Staff put microplates down here by hand, and a robot arm then picks them up. The part lies on a robot's deck; we need 100 a year.

Take the midpoint between the deck's two M4 threads as origin; the threads lie at y = ±45 mm. The plate is centred there, with its long side along y. Its footprint is 127.76 x 85.48 mm and its height 14.4.

The gripper takes the plate by its long sides, at x = ±43. Its fingers are 12 mm wide, come straight down and may arrive turned or off centre. They should get as low on the plate as possible.

A presence sensor, 22 mm across, with a 10 mm long M5 stud, stands at (12, 84). The plate must lie flat, find its place when dropped in a little crooked, and not be scratched. Spills must wipe off.

People will drop plates in slightly off, so the pocket guides them. It is 86.08 x 128.36 mm, 0.3 mm clear on each side, and widens by 1.5 mm a side at the top. Round reliefs in the corners let the cutter leave room for the plate's own corners.

White acetal does not scratch polystyrene plates, takes up hardly any water and mills cleanly. At 100 a year it is milled from a block in two set-ups.

The tray is 116 x 176 mm and 10 thick, with a 4 mm floor, so the walls hold the lowest 6 mm of the plate. Both long walls are cut away down to the floor over 70 mm. A 12 mm finger can come in there turned or off centre and still grip low.

The M4 screws are countersunk in the floor, so the plate lies flat over them. Behind the pocket the full 10 mm is tapped M5 for the sensor's stud.

The model, in CadQuery:

```python
"""Tray. The origin is the middle of its underside; the midpoint between the deck's M4 threads lies at (0, -12)."""

import cadquery as cq

MICROPLATE, NEST_PLAY, NEST_LEAD_IN = (85.48, 127.76, 14.4), 0.3, 1.5  # ANSI/SLAS 1 footprint
NEST_SCREWS = 90
FINGER_WAY = 70
TRAY = (116, 176, 10)
TRAY_FLOOR = 4
TRAY_POCKET_Y = -12
TRAY_SENSOR = (12, 72)
CLEARANCE = {2.5: 2.9, 3: 3.4, 4: 4.5, 5: 5.5, 6: 6.6, 8: 9}

POCKET_W, POCKET_L = (size + 2 * NEST_PLAY for size in MICROPLATE[:2])


def plate_pocket(floor, top, y=0):
    """Room for a microplate, with a relief at each corner and a lead-in."""
    mouth, rim = (
        cq.Sketch().rect(POCKET_W + 2 * grow, POCKET_L + 2 * grow).vertices().fillet(0.5 + grow)
        for grow in (0, NEST_LEAD_IN)
    )
    lead_in = (
        cq.Workplane("XY", origin=(0, y, top - NEST_LEAD_IN))
        .placeSketch(mouth, rim.moved(cq.Location(cq.Vector(0, 0, NEST_LEAD_IN))))
        .loft()
    )
    room = (
        cq.Workplane("XY", origin=(0, y, floor))
        .rect(POCKET_W, POCKET_L)
        .extrude(top - floor)
        .rarray(POCKET_W - 3.6, POCKET_L - 3.6, 2, 2)
        .circle(3.2)
        .extrude(top - floor)
    )
    return room.union(lead_in)


# ways for the fingers
finger_ways = cq.Workplane("XY", origin=(0, TRAY_POCKET_Y, TRAY_FLOOR)).box(
    2 * TRAY[0], FINGER_WAY, TRAY[2], centered=(True, True, False)
)

tray = (
    cq.Workplane("XY")
    .box(*TRAY, centered=(True, True, False))
    .edges("|Z")
    .fillet(4)
    .cut(plate_pocket(TRAY_FLOOR, TRAY[2], TRAY_POCKET_Y))
    .cut(finger_ways)
)

# countersunk M4 holes for the holder's screws
tray = (
    tray.copyWorkplane(cq.Workplane("XY", origin=(0, TRAY_POCKET_Y, TRAY_FLOOR)))
    .pushPoints([(0, NEST_SCREWS / 2), (0, -NEST_SCREWS / 2)])
    .cskHole(CLEARANCE[4], round(2.24 * 4 + 0.1, 1), 90)
)

# M5 thread for the sensor
tray = (
    tray.copyWorkplane(cq.Workplane("XY", origin=(0, 0, TRAY[2])))
    .pushPoints([TRAY_SENSOR])
    .hole(5)
)

result = tray
```
